Each step swings a hardened steel keel fore and aft under a prosthetic ankle, while a polyurethane spring presses on each side of it. This part goes between keel and spring, so that the spring itself never rubs.

Datum: the keel's ground face, with distances measured away from it.

- The spring's end face lies 1 mm from the keel. Its head is 31.6 mm long, 6 mm high and 4 mm deep, with 2 mm corner radii, and narrows behind that.
- The chamber around it is 34 mm long and 7 mm high. Its end walls may take the keel's drag.
- Side force is up to 1,650 N, while the keel swings from 10° one way to 22° the other.
- It must stay on the spring during assembly.
- Silicone grease, some damp.
- Yearly need: 40.

With 1 mm between spring and keel, the part is a strip of 1 mm sheet. Phosphor bronze runs well on greased hardened steel and does not rust. The spring spreads 1,650 N over about 28 × 6 mm, or 10 MPa.

The strip's ends are bent up into 6 mm legs, which makes it a clip. It is 31.2 mm long inside, 0.4 mm less than the spring's head, so it holds on by itself. The inside bend radius of 2 mm matches the head.

Outside it measures 33.2 mm in a 34 mm chamber. It can slide sideways with the keel, yet the end walls catch it after 0.4 mm when the keel drags it along. At 6.2 mm high it covers the spring and clears the chamber. The leg tips are rounded. Laser cutting and two bends need no die for 40 a year.

CAD program (FreeCAD, mm):

```python
"""Bumper shoe. A bronze clip over the bumper's head: the keel slides on it in pitch, and the chamber's end walls take the drag"""

import FreeCAD as App
import Part
from FreeCAD import Vector

bumper_head_l = 31.6
shoe_t, shoe_h, shoe_leg = 1, 6.2, 6
shoe_bend_r, shoe_tip_r, shoe_grip = 2, 2.5, 0.4

shoe_inside = bumper_head_l - shoe_grip
shoe_l = shoe_inside + 2 * shoe_t


def round_bends(box, z, radius):
    """Round the two edges along Y at height z."""
    edges = [e for e in box.Edges if abs(e.CenterOfMass.z - z) < 1e-4 and abs(e.CenterOfMass.x) > 1]
    return box.makeFillet(radius, edges)


shoe = Part.makeBox(shoe_l, shoe_h, shoe_leg, Vector(-shoe_l / 2, -shoe_h / 2, 0))
shoe = round_bends(shoe, 0, shoe_bend_r + shoe_t)
tips = [e for e in shoe.Edges if abs(e.CenterOfMass.z - shoe_leg) < 1e-4 and abs(e.CenterOfMass.y) > 1]
shoe = shoe.makeFillet(shoe_tip_r, tips)

inside = Part.makeBox(shoe_inside, 2 * shoe_h, 2 * shoe_leg, Vector(-shoe_inside / 2, -shoe_h, shoe_t))
shoe = shoe.cut(round_bends(inside, shoe_t, shoe_bend_r))

result = shoe.removeSplitter()
Part.show(result)
```
